A prosthetic hand turns on its wrist against friction. This nut squeezes the disc spring that sets the friction, and it must give the same squeeze every time without measuring.

Datum: the spigot's shoulder, which looks to the rear.

- Spigot: 16 mm in diameter in front of the shoulder. Behind it come a 1.1 mm relief and then an M14 × 0.75 thread that ends 4 mm from the datum.
- The washer under the spring has its face 1.7 mm in front of the datum.
- Disc spring 31.5 × 16.3 × 0.8 mm, 1.85 mm high when free, with its inner edge toward the nut. It must end 1.1 mm high, where it pushes with 680 N.
- The spring must be centred on the spigot before it is loaded.
- Room: 30 mm across, and no further back than the spigot's end.
- Tightened from the rear, 600 a year.

The squeeze can be built into the nut if it runs hard onto the shoulder. The washer is 1.7 mm in front of that shoulder and the spring must end at 1.1 mm, so the nut's front face has to stand 0.6 mm past it. A recess 16.2 mm wide and 0.6 mm deep does that. It also lets the spigot reach back into the nut, so the spring's inner rim already sits on the 16 mm diameter while it is free.

The nut is turned from 6061-T6, 23 mm across and 4 mm thick. About 2.3 mm of thread engages: 680 N / (π × 14 × 2.3 / 2) is 13 MPa of shear from the spring alone. Running hard onto the shoulder pulls more: 5 N m on the spanner gives about 5000 / (0.2 × 14) = 1790 N in the thread, or 35 MPa, still little for this alloy.

Two 2 mm holes take a pin spanner. They are blind, 2.5 mm deep, because through holes would break into the face right beside the spring's edge.

The model, in CadQuery:

```python
"""Wrist nut. Z runs forward from its rear face; the spigot's shoulder meets it at z = 3.4."""

import cadquery as cq

SPIGOT_THREAD = 14
NUT_D = 23
NUT_T = 4
NUT_HOLE, NUT_HOLE_R, NUT_HOLE_DEPTH = 2, 9.3, 2.5  # for a pin spanner
NUT_RECESS_D = 16.2
NUT_RECESS = 0.6
EDGE = 0.2  # chamfers

# Half the section, ready to revolve about Z
section = [
    (SPIGOT_THREAD / 2, 0),
    (NUT_D / 2, 0),
    (NUT_D / 2, NUT_T - EDGE),
    (NUT_D / 2 - EDGE, NUT_T),
    (NUT_RECESS_D / 2 + EDGE, NUT_T),
    (NUT_RECESS_D / 2, NUT_T - EDGE),
    (NUT_RECESS_D / 2, NUT_T - NUT_RECESS),
    (SPIGOT_THREAD / 2 + EDGE, NUT_T - NUT_RECESS),
    (SPIGOT_THREAD / 2, NUT_T - NUT_RECESS - EDGE),
]

nut_holes = (
    cq.Workplane("XY")
    .polarArray(NUT_HOLE_R, 0, 360, 2)
    .circle(NUT_HOLE / 2)
    .extrude(NUT_HOLE_DEPTH)
)

result = (
    cq.Workplane("XZ")
    .polyline(section)
    .close()
    .revolve(360, (0, 0, 0), (0, 1, 0))
    .cut(nut_holes)
)
```
